Twelve M6 socket-head screws fasten a robot's aluminium wrist to a gear. They carry up to 213 N m by friction alone, so each is tightened to 10 kN. Their heads, 10 mm across, would sink into the aluminium. A part is needed to spread their load.

- Screws: on a 42 mm circle, evenly spaced.
- Seat: the flat floor of a round pocket, 54 mm across, with 6.6 mm holes.
- Pressure on the aluminium: at most 150 MPa.
- Height: a motor lies 8 mm above the floor, and the heads take 6 mm of that.
- It is dropped in through the pocket's mouth. 600 a year.

Directly under a head the aluminium would see 10,000 / 44 = 226 MPa. Separate washers have no room to grow: neighbouring screws are only 11 mm apart. One ring for all twelve uses the metal between them too.

It is 53.5 mm outside, which just drops into the pocket, and 31 mm inside, just within the heads. Less twelve 6.6 mm holes, it bears on 1,083 mm². That gives 120,000 / 1,083, about 110 MPa.

Only 2 mm of height are free, so the ring is 1.5 mm thick. A soft ring that thin would dent under the heads and lose the preload. Hard spring steel strip does not. It is laser-cut, tumbled flat and free of burrs, and blackened.

Friction then holds 12 × 10 kN × 0.12 × 21 mm = 302 N m, over the 213 required.

CAD program (build123d, mm):

```python
"""J5 bolt ring."""

import math
from build123d import *

X, Y, Z, ORIGIN = Vector(1, 0, 0), Vector(0, 1, 0), Vector(0, 0, 1), Vector(0, 0, 0)
CUT = Mode.SUBTRACT
CLEAR = {3: 3.4, 4: 4.5, 5: 5.5, 6: 6.6, 8: 9, 10: 11, 12: 13.5}


def around(count, first=0):
    return [first + k * 360 / count for k in range(count)]


UNIT5_BOLT_PCD = 42
J5_RING_D = 53.5
J5_RING_BORE = 31
J5_RING_T = 1.5


def plane(at, way):
    across = Y if abs(way.X) > 0.5 else X
    return Plane(Vector(at), x_dir=across - way * across.dot(way), z_dir=way)


def polar(r, angle):
    return r * math.cos(math.radians(angle)), r * math.sin(math.radians(angle))


def circle(centre, way, pcd, angles):
    return [plane(centre, way).from_local_coords(polar(pcd / 2, a)) for a in angles]


def bolt_ring_face(d, bore, bolts, screw):
    with BuildSketch() as face:
        Circle(d / 2)
        Circle(bore / 2, mode=CUT)
        with Locations(*bolts):
            Circle(CLEAR[screw] / 2, mode=CUT)
    return face.sketch


J5_RING = (J5_RING_D, J5_RING_BORE, circle(ORIGIN, Z, UNIT5_BOLT_PCD, around(12, 15)), 6)

with BuildPart() as ring:
    extrude(bolt_ring_face(*J5_RING), J5_RING_T)

result = ring.part
```
